This is the band that frames a pool robot's top and runs on into its carrying handle. It is the first thing a buyer sees and grips.

Datum: the robot's middle, on the ground; X right, Y forward, Z up, in mm.
- Shell beneath: at mid-length its flanks stand at X = ±181 at Z 144 and ±166 at Z 180. It has screw seats at (±144, 87, 190), (±148, −23, 193), (±122, −128, 181) and (±45, −155, 180), in cups 8.2 wide at the floor. Its top lies 3 below the frame's top surface, and from about Y 128 to 157 it passes under the edge of the frame's opening.
- Handle's underside piece: seats at (±30, 194, 195) and (±88, 187, 186). All screws are 2.9 mm and come from below.
- Lid: up to 268 wide, its rear edge at Y −144.
- Tracks: top at Z 131, X 164 to 200.
- Side sonar: axis at Y 144.5, Z 155.5, to the right; it needs a 32 opening.

The handle is pulled forward with 200 N. Sun, chlorine, knocks. 100,000 a year.

Looks, knocks and sun lead to PC-ASA, in a UV-stabilised grade: tough, smooth from the mould, and it weathers well. PC-ABS would do for looks and knocks, but it does not stand the sun: the rubber in its ABS ages, and the frame would fade and grow brittle. The frame is one injection moulding with a 2.2 mm wall that follows the shell with a nominal gap of 0.2 mm at the flanks and 0.3 to 0.6 mm on top. Two mouldings some 360 mm wide scatter by more than 0.2 mm, so they may touch here and there; the screws are reckoned to take the whole load.

The opening is 272 mm wide, which leaves a gap of about 1.8 mm round the lid. Its edge turns down as a lip up to 8 mm deep, which stiffens the band and hides the joint. In front the opening runs on past the lid, and the hand goes in there.

Twelve bosses reach down 14 mm from the top surface: eight to the shell and four to the handle's underside. The 200 N lift averages 25 N on each of the eight, more on the front ones. No screw shows from above.

The lower edge ends at Z 133.5, clear of the tracks, and rises along the flanks and under the handle. One straight slide forms the sonar's opening.

The model, in CadQuery:

```python
"""Handle frame, moulded in UV-stabilised PC-ASA."""

import math
import cadquery as cq

DRAFT = math.tan(math.radians(1))
FINE_DRAFT = math.tan(math.radians(0.6))  # bosses
SHUT_OFF = math.tan(math.radians(3.5))  # where cavity and core shut on each other
PILOT = 0.8  # of a thread-forming screw's diameter
SMALL = 2.9
DOME = [(154, 3), (243, 52), (230, 23), (249, 51), (200, 65)]  # control points of the top surface, tail to nose: height on the middle line, and fall to the side
DOME_HALF_LENGTH, DOME_HALF_WIDTH = 220, 190
SEAM_Z = 135.5  # where the shell stands on the chassis
FOOT = [(0, -217), (55, -215.5), (105, -212), (140, -205), (161, -191), (171, -168), (178, -125), (182, -66), (184, 0), (184, 60), (182, 114), (178, 153), (164, 178), (130, 195), (80, 206), (0, 212)]
BROW = [(0, -176), (45, -174), (85, -168), (115, -159), (138, -146), (152, -125), (161, -96), (166, -50), (169, 5), (168, 62), (165, 114), (157, 146), (145, 170), (120, 188), (78, 202), (0, 209)]
TUCK = [(144, 0), (156, 0.33), (168, 0.67), (180, 1), (197, 1.34), (218, 1.7)]  # from the crease up: height, and how far from foot to brow
OPENING = [(0, -146), (40, -145), (70, -143), (92, -137), (106, -126), (117, -104), (128, -64), (134, -15), (136, 35), (135, 90), (130, 128), (122, 153), (107, 170), (80, 178), (40, 181), (0, 182)]
SKIRT = [(-230, 178), (-185, 178), (-162, 178.5), (-143, 182), (-120, 186.5), (-53, 192), (7, 190), (62, 184), (96, 176), (114, 161), (127, 128)]  # the frame's lower edge, from the side
ARCH = [(132, 128), (130.5, 145), (126, 160), (110, 179), (65, 191), (0, 195)]  # under the handle, from ahead
FRAME_WALL = 2.2
FRAME_SCREWS = [(144, 87), (148, -23), (122, -128), (45, -155)]
GRIP_SCREWS = [(30, 194), (88, 187)]
SONAR_Y, SONAR_Z, HORN_D, NICHE_X = 144.5, 155.5, 33, 150
CATCH_Y = 137.5


def both_sides(points):
    return [(side * x, *rest) for x, *rest in points for side in (1, -1)]


def symmetric(half):
    """A closed outline from its right half, which runs forward."""
    return [*half, *((-x, *rest) for x, *rest in reversed(half) if x)]


def block(x0, x1, y0, y1, z0, z1):
    return cq.Workplane("XY", origin=(x0, y0, z0)).box(x1 - x0, y1 - y0, z1 - z0, centered=False)


def boss(at, d, root, tip):
    """A round boss, or the pin that cores a hole: d at its tip, drafted toward its root."""
    height = abs(tip - root)
    cone = cq.Solid.makeCone(d / 2 + FINE_DRAFT * height, d / 2, height, cq.Vector(at[0], at[1], root), cq.Vector(0, 0, tip - root))
    return cq.Workplane(obj=cone)


def pilot(at, screw, mouth, floor):
    """The hole for a thread-forming screw, with its lead-in."""
    r = PILOT * screw / 2
    points = [(0, mouth - 1), (r + 0.4, mouth - 1), (r + 0.4, mouth), (r, mouth + 0.6), (r - 0.009 * (floor - mouth), floor), (0, floor)]
    return cq.Workplane("XZ", origin=(at[0], at[1], 0)).polyline(points).close().revolve(360, (0, 0, 0), (0, 1, 0))


def dome_height(x, y):
    t = (y + DOME_HALF_LENGTH) / (2 * DOME_HALF_LENGTH)
    return sum(math.comb(4, k) * t ** k * (1 - t) ** (4 - k) * (z - fall * (x / DOME_HALF_WIDTH) ** 2) for k, (z, fall) in enumerate(DOME))


def under_dome(depth):
    """All that lies more than depth below the top surface."""
    net = [
        [cq.Vector(x, y, dome_height(x, y) - depth) for y in range(-DOME_HALF_LENGTH, DOME_HALF_LENGTH + 1, 10)]
        for x in range(-DOME_HALF_WIDTH, DOME_HALF_WIDTH + 1, 10)
    ]
    top = cq.Face.makeSplineApprox(net, tol=1e-3, minDeg=3, maxDeg=8)
    return cq.Workplane(obj=cq.Solid.extrudeLinear(top, cq.Vector(0, 0, -140)))


def ring(half):
    """The points of a closed curve from its right half, and their outward normals."""
    points = [cq.Vector(*p) for p in symmetric(half)]
    return points, [((points[(k + 1) % len(points)] - p).normalized() + (p - points[k - 1]).normalized()).cross(cq.Vector(0, 0, 1)).normalized() for k, p in enumerate(points)]


def closed_curve(points, z, like):
    """A smooth closed curve through the points, in spans that are paced as those of like."""
    count, points = len(points), [cq.Vector(p.x, p.y, z) for p in points]
    span = [(like[(k + 1) % count] - like[k]).Length for k in range(count)]
    way = [((points[(k + 1) % count] - p) * (span[k - 1] / span[k]) + (p - points[k - 1]) * (span[k] / span[k - 1])) * (1 / (span[k] + span[k - 1])) for k, p in enumerate(points)]
    edges = []
    for k, p in enumerate(points):
        following = (k + 1) % count
        end = points[following]
        edges.append(cq.Edge.makeBezier([p, p + way[k] * (span[k] / 3), end - way[following] * (span[k] / 3), end]))
    return cq.Wire.assembleEdges(edges)


def waterline(share, t, z, steep=0.0):
    """The hull's outline, share of the way from foot to brow and t inside its face."""
    between = [(f[0] + (b[0] - f[0]) * share, f[1] + (b[1] - f[1]) * share) for f, b in zip(FOOT, BROW)]
    (points, normals), foot, brow = ring(between), ring(FOOT)[0], ring(BROW)[0]
    return closed_curve([p - n * (t * math.hypot(1, steep * (f - b).dot(n))) for p, n, f, b in zip(points, normals, foot, brow)], z, brow)


def hull(t):
    """The walls of the upper body, t inside the frame's face: nearly upright to the crease, sloping above it."""
    steep = [(b[1] - a[1]) / (b[0] - a[0]) for a, b in zip([TUCK[0], *TUCK], [*TUCK[1:], TUCK[-1]])]
    crease = waterline(0, t, TUCK[0][0] - 0.4 * t)
    slope = cq.Solid.makeLoft([crease, *(waterline(share, t, z, rate) for (z, share), rate in zip(TUCK[1:], steep[1:]))])
    band = cq.Solid.makeLoft([waterline(0, t - 0.5, SEAM_Z - 4), crease], True)
    lower = sorted(band.Faces(), key=lambda f: f.Center().z)[:-1]
    upper = sorted(slope.Faces(), key=lambda f: f.Center().z)[1:]
    return cq.Workplane(obj=cq.Solid.makeSolid(cq.Shell.makeShell([*lower, *upper])).fix())


def opening(wider, draft=2 * DRAFT):
    """The frame's opening, which takes the lid and the hand."""
    (points, normals), middle = ring(OPENING), 205
    wires = [closed_curve([p + n * (wider + draft * (z - middle)) for p, n in zip(points, normals)], z, points) for z in (150, 250)]
    return cq.Workplane(obj=cq.Solid.makeLoft(wires, True))


def frame_cuts():
    """What the frame leaves open: flanks and tail below its skirt, and the arch under the handle."""
    skirt = cq.Workplane("YZ", origin=(-220, 0, 0)).spline(SKIRT).lineTo(SKIRT[0][0], SKIRT[-1][1]).close().extrude(440)
    arch = cq.Workplane("XZ", origin=(0, 150, 0)).spline([*ARCH, *((-x, z) for x, z in ARCH[-2::-1])]).close().extrude(-90)
    return [skirt, arch]


def frame_outside():
    body = hull(0).intersect(under_dome(0)).cut(opening(0))
    top = body.faces(">Z").val()
    return body.newObject(top.outerWire().Edges()).fillet(3)


def frame_room(t):
    return hull(t).intersect(under_dome(t * 1.1)).cut(opening(t))


def frame_lip():
    """What is cut from under the lip round the opening; the lip is shallow where it crosses the shell's shoulders."""
    room = opening(FRAME_WALL + 5)
    back, front, level = LIP_RELIEF
    low, high = SHUT_OFF * (level - 150), SHUT_OFF * (250 - level)
    shoulders = (
        cq.Workplane("YZ")
        .polyline([(back - low, 150), (front + low, 150), (front - high, 250), (back + high, 250)])
        .close()
        .extrude(200, both=True)
    )
    return [room.intersect(under_dome(LIP_DEPTH)), room.intersect(under_dome(SHELL_TOP - 0.3)).intersect(shoulders)]


LIP_DEPTH, FRAME_BOSS = 8, 14  # below the top surface
LIP_RELIEF = (CATCH_Y - 11, 160, 205)  # from and to, at this height; its ends lean
GATE_LAND = 208.4


def side_sonar_plane():
    return cq.Plane(origin=(NICHE_X, SONAR_Y, SONAR_Z), xDir=(0, 1, 0), normal=(1, 0, DRAFT))


SHELL_TOP = 3  # the shell lies this far under the top surface

frame = frame_outside()
frame = frame.cut(frame_room(FRAME_WALL).faces(">Z").edges().fillet(FRAME_WALL / 2))
for tool in [*frame_cuts(), *frame_lip(), block(-200, 200, 0, 230, 120, SEAM_Z - 2)]:
    frame = frame.cut(tool)

sonar = side_sonar_plane()
horn = cq.Solid.makeCone(HORN_D / 2 - 1, HORN_D / 2, 35, sonar.toWorldCoords((0, 0, 5)), sonar.zDir)
frame = frame.cut(cq.Workplane(obj=horn))
frame = frame.union(block(-6, 6, GATE_LAND - 1.5, GATE_LAND, ARCH[-1][1], ARCH[-1][1] + 2.5))  # a flat land for the gate

screws = [(at, dome_height(*at)) for at in both_sides(FRAME_SCREWS + GRIP_SCREWS)]
below = under_dome(1)
for at, top in screws:
    frame = frame.union(boss(at, 6.5, top + 2, round(top - FRAME_BOSS)).intersect(below))
for at, top in screws:
    frame = frame.cut(pilot(at, SMALL, round(top - FRAME_BOSS), top - 3))

result = frame
```
